- Housing of a small tilting camera on a racing drone, 2,000 a year.
- Datum: the tilt axis; z along the line of sight, x up, y across.
- Two walls, 2 mm thick, face it at y = ±15. An M2.5 × 6 screw through each, on the tilt axis, must clamp the wall and bear repeated undoing.
- A 2 mm steel pin, 6 long, stands out 1.8 mm past y = 15 on each side at x = -4.5.
- Lens: M12 × 0.5 thread, back end at z = 5, with a 15.5 mm lock ring that seats at z = 11.5.
- Sensor board: 22 × 22 × 1.2, front face at z = -3.3. Two 2.2 mm tapping screws hold it and a rear cover, at (8.9, 8.9) and (-8.9, -8.9). Their tips reach z = 2.
- Load: a 16 g camera, and crashes. 0 to 40 °C.

Lens and sensor must keep their distance, so I mould the case in one piece from PBT with 30% glass, a stiff and stable plastic. It is a 26 mm square box with 1.8 mm walls and 1 degree of draft, open at the back.

A 17 mm square nose carries the lock ring. Its front wall is 3.5 mm thick, which gives the lens seven turns of thread; this is tapped after moulding, to save an unscrewing core.

On each side a lug fills the gap to the wall at y = 15. With the case wall behind it, it gives nearly 4 mm of depth. A 3.4 mm hole takes a heat-set brass insert, since the pivot screw is undone often. The pin has its own sliding hole, so that bonding it does not strain the lug. Each lug needs a slide in the mould.

Two corner posts carry the board. Their 1.8 mm pilot holes are 6.5 mm deep, 1.2 mm beyond the screw tips.

The model, in CadQuery:

```python
"""Camera case."""

from math import radians, tan
import cadquery as cq

BOND = 0.02  # glue line, a side
POD_INSIDE = 30
PIN_AT = 4.5
PIN_D = 2
CASE, CASE_FRONT, CASE_BACK, CASE_WALL, DRAFT = 26, 5, -5.5, 1.8, 1
NOSE, NOSE_FRONT, NOSE_WALL = 17, 11.5, 3.5
CASE_FILLET = 0.5
LUG_D, PIN_LUG_D = 7, 5.4
INSERT_HOLE = 3.4
CASE_POST_AT, CASE_POST_D, PILOT_D = 8.9, 4.2, 1.8
SENSOR_BOARD_T = 1.2
SENSOR_BOARD_Z = -4.5
LENS_THREAD = 12
CASE_POSTS = [(s * CASE_POST_AT, s * CASE_POST_AT) for s in (1, -1)]


def drafted(size, radius, z0, z1):
    """A square block with round corners that narrows from z0 to z1."""
    lean = abs(z1 - z0) * tan(radians(DRAFT))
    start = cq.Sketch().rect(size, size).vertices().fillet(radius)
    end = cq.Sketch().rect(size - 2 * lean, size - 2 * lean).vertices().fillet(radius - lean)
    return (
        cq.Workplane("XY", origin=(0, 0, z0))
        .placeSketch(start, end.moved(cq.Location(cq.Vector(0, 0, z1 - z0))))
        .loft(ruled=True)
    )


def case_room():
    """The inside of the camera case, with the two posts that carry the sensor board."""
    room = drafted(CASE - 2 * CASE_WALL, 0.8, CASE_BACK, CASE_FRONT - CASE_WALL)
    nose = drafted(NOSE - 2 * CASE_WALL, 1.5, CASE_FRONT - CASE_WALL - 1, NOSE_FRONT - NOSE_WALL)
    post_z = SENSOR_BOARD_Z + SENSOR_BOARD_T
    post = drafted(2 * CASE_POST_D, CASE_POST_D / 2, CASE_FRONT, post_z)
    inside = room.union(nose).faces("|Z").faces("not <Z").edges().fillet(CASE_FILLET)
    for s in (1, -1):
        at = s * (CASE_POST_AT + CASE_POST_D / 2)
        inside = inside.cut(post.translate((at, at, 0)))
    for x, y in CASE_POSTS:
        pilot = cq.Solid.makeCone(
            PILOT_D / 2 + 0.03, PILOT_D / 2 - 0.03, CASE_FRONT - CASE_WALL - post_z, pnt=cq.Vector(x, y, post_z)
        )
        inside = inside.union(cq.Workplane(obj=pilot))
    return inside


lens_hole = LENS_THREAD

body = drafted(CASE, 1.2, CASE_BACK, CASE_FRONT).faces(">Z").edges().chamfer(0.4)
nose = drafted(NOSE, 1.2, CASE_FRONT - 1, NOSE_FRONT).faces(">Z").edges().chamfer(0.4)
nose_foot = cq.selectors.BoxSelector(
    (-NOSE / 2, -NOSE / 2, CASE_FRONT - 0.01), (NOSE / 2, NOSE / 2, CASE_FRONT + 0.01)
)
case = body.union(nose).edges(nose_foot).fillet(CASE_FILLET)

lug_length = (POD_INSIDE - CASE) / 2 + 1
lug = (
    cq.Workplane("XZ", origin=(0, POD_INSIDE / 2, 0))
    .circle(LUG_D / 2)
    .extrude(lug_length)
    .center(-PIN_AT / 2, 0)
    .slot2D(PIN_AT + PIN_LUG_D, PIN_LUG_D)
    .extrude(lug_length)
)
case = case.union(lug).union(lug.mirror("XZ"))

cross_holes = (
    cq.Workplane("XZ")
    .circle(INSERT_HOLE / 2)
    .moveTo(-PIN_AT, 0)
    .circle(PIN_D / 2 + BOND)
    .extrude(POD_INSIDE / 2, both=True)
)
lens = cq.Workplane("XY").circle(lens_hole / 2).extrude(NOSE_FRONT)

result = case.cut(case_room()).cut(cross_holes).cut(lens)
```
